Two folding blades have to be joined to the top of a drone motor, a flat face at z = 0 from which the shaft's head, 15 mm across, stands 2 mm proud. Four M3 threads in that face form a rectangle centred on the shaft, 25 mm along the line of the blades' pivots and 24 mm across it. Each blade turns on a hardened sleeve, 12 mm outside and 16 long, standing from z = 9 to 25 at 46 mm from the shaft; the blade's root has a radius of 16 mm, is 10 mm thick round its hole and 6.4 mm at its flanks, and lies with its washers from z = 11.5 to 23.5, a separate bar ties the sleeves' tops at z = 25, and the blades must stop after folding 95° either way. At 4,000 rpm each blade pulls outward with 2.6 kN and lifts with 108 N, the motor's peak torque is 9.7 N m, everything gets wet with spray, and 18,000 are wanted yearly.

The two blades pull against each other through this piece, so it must be a stiff metal beam with accurate seats. A380 die casting gives the shape at 18,000 a year, and one milling set-up finishes seats and holes together, which keeps the two pivots square and evenly spaced. Bare A380 corrodes under spray, so the casting is painted.

Each sleeve sits 2.5 mm deep in a 12.05 mm seat, so the seat's wall takes the side load. An M6 thread below takes the bolt that clamps sleeve and bar. The pads round the seats, at z = 11.5, carry the lower washers.

A block 15 mm wide rises between the blades. Its ends meet the flanks of the roots at 95° and stop them. It ends at z = 24.5, half a millimetre under the bar, so the bar bears on the sleeves alone. It is cored from below to save weight.

A 15.2 mm recess centres the hub on the shaft's head, and four M3 screws through 5 mm ears hold it to the motor.

The part in FreeCAD (millimetres):

```python
"""Propeller hub. The motor's face, z = 0 in the brief, is at z = 49 here; the pivots lie along y."""

import math
import FreeCAD as App
import Part
from FreeCAD import Vector

BELL_TOP = 49
SHAFT_HEAD = (15, 2)
PROP_SCREWS, PROP_EAR = [(x, y) for x in (-12, 12) for y in (-12.5, 12.5)], 54
BLADE_PIVOT = 46
BLADE_PAD = 60.5
PAD_R = 13
ROOT_R = 16
WASHER_T = 1
BLADE_FOLD = 95
ROOT_T = 10
PIVOT_D = 12
PIVOT_L = 16
BLADE_SHIM_T = 0.5
DISC_FITTED = 1
BAR_Z = BLADE_PAD + ROOT_T + 2 * WASHER_T + BLADE_SHIM_T + DISC_FITTED
PIVOT_FLOOR, PIVOT_SEAT = BAR_Z - PIVOT_L, PIVOT_D + 0.05


def outline(arcs, z, inset=0):
    """Joins arcs of (x, y, radius, from, to) with lines; the angles are those of the outward normal.
    An inner corner is an arc of radius 0, which the inset rounds."""
    curves = []
    for x, y, radius, start, end in arcs:
        r = radius - inset
        angles = [math.radians(a) for a in (start, (start + end) / 2, end)]
        curves.append([Vector(x + r * math.cos(a), y + r * math.sin(a), z) for a in angles])
    edges = []
    for i, points in enumerate(curves):
        edges.append(Part.Arc(*points).toShape())
        following = curves[(i + 1) % len(curves)][0]
        if points[2].distanceToPoint(following) > 1e-6:
            edges.append(Part.LineSegment(points[2], following).toShape())
    return Part.Wire(edges)


def rectangle(x, y, z):
    return Part.makePolygon([Vector(*p, z) for p in ((-x, -y), (x, -y), (x, y), (-x, y), (-x, -y))])


def block(x, y, z0, z1, draft):
    """A block of half sizes x and y from z0 to z1, narrowing by the draft on the way."""
    inset = (z1 - z0) * math.tan(math.radians(draft))
    return Part.makeLoft([rectangle(x, y, z0), rectangle(x - inset, y - inset, z1)], True, True)


def bore(d, z0, z1, x=0, y=0):
    return Part.makeCylinder(d / 2, z1 - z0, Vector(x, y, z0))


BLOCK_TOP = BAR_Z - 0.5  # the bar bears on the sleeves alone

fold = math.radians(BLADE_FOLD - 90)
block_w = 7.5
block_end = BLADE_PIVOT - ROOT_R / math.cos(fold) - block_w * math.tan(fold) + 0.45  # stops the folded blades

# Base: a slot with a round middle and four screw ears
slot_r = 19 / 2
middle_a = math.degrees(math.acos(slot_r / 11))
middle_y = math.sqrt(11**2 - slot_r**2)
ear_a = 180 - math.degrees(math.asin(4 / 4.4))
ear_x = 12 - math.sqrt(4.4**2 - 4**2)


def ear(y):
    return [
        (slot_r, y - 4, 0, 0, -90),
        (ear_x, y - 4, 0, -90, -ear_a),
        (12, y, 4.4, -ear_a, ear_a),
        (ear_x, y + 4, 0, ear_a, 90),
        (slot_r, y + 4, 0, 90, 0),
    ]


side = ear(-12.5)
side += [
    (slot_r, -middle_y, 0, 0, -middle_a),
    (0, 0, 11, -middle_a, middle_a),
    (slot_r, middle_y, 0, middle_a, 0),
]
side += ear(12.5)
side += [(0, BLADE_PIVOT - slot_r, slot_r, 0, 180)]
base = side + [(-x, -y, r, a0 + 180, a1 + 180) for x, y, r, a0, a1 in side]
base_inset = (PROP_EAR - BELL_TOP) * math.tan(math.radians(2))

hub = Part.makeLoft(
    [
        outline(base, BELL_TOP, 0.002),  # the inner corners start from a tiny radius
        outline(base, PROP_EAR, base_inset),
    ],
    True,
    True,
)
bodies = [
    block(block_w + 0.4, block_end, BELL_TOP, BLOCK_TOP, 1.5),
    block(block_w + 0.3, BLADE_PIVOT, BELL_TOP, BLADE_PAD, 1.5),
]
for y in (BLADE_PIVOT, -BLADE_PIVOT):
    bodies.append(Part.makeCone(PAD_R + 0.5, PAD_R + 0.1, BLADE_PAD - BELL_TOP, Vector(0, y, BELL_TOP)))
hub = hub.multiFuse(bodies).removeSplitter()

# Pocket under the block
px, py = 5.2 - 2, block_end - 3 - 2
pocket = [(px, -py, 2, -90, 0), (px, py, 2, 0, 90), (-px, py, 2, 90, 180), (-px, -py, 2, 180, 270)]
pocket_top = BLOCK_TOP - 3
pocket_inset = (pocket_top - BELL_TOP) * math.tan(math.radians(2))
hub = hub.cut(
    Part.makeLoft([outline(pocket, BELL_TOP), outline(pocket, pocket_top, pocket_inset)], True, True)
)
hub = hub.cut(bore(SHAFT_HEAD[0] + 0.2, BELL_TOP, BELL_TOP + SHAFT_HEAD[1] + 0.4))  # pilot on the shaft's head

for x, y in PROP_SCREWS:
    hub = hub.cut(bore(3.2, BELL_TOP, PROP_EAR, x, y))

for y in (BLADE_PIVOT, -BLADE_PIVOT):
    foot = Vector(0, y, BELL_TOP)
    groove_h = PIVOT_FLOOR - 2.5 - BELL_TOP
    groove = Part.makeCone(10.9, 10.5, groove_h, foot).cut(Part.makeCone(7, 7.4, groove_h, foot))
    hub = hub.cut(groove)
    hub = hub.cut(bore(6, BELL_TOP, BLADE_PAD, 0, y))  # M6
    hub = hub.cut(bore(PIVOT_SEAT, PIVOT_FLOOR, BLADE_PAD, 0, y))

result = hub.removeSplitter()
Part.show(result)
```
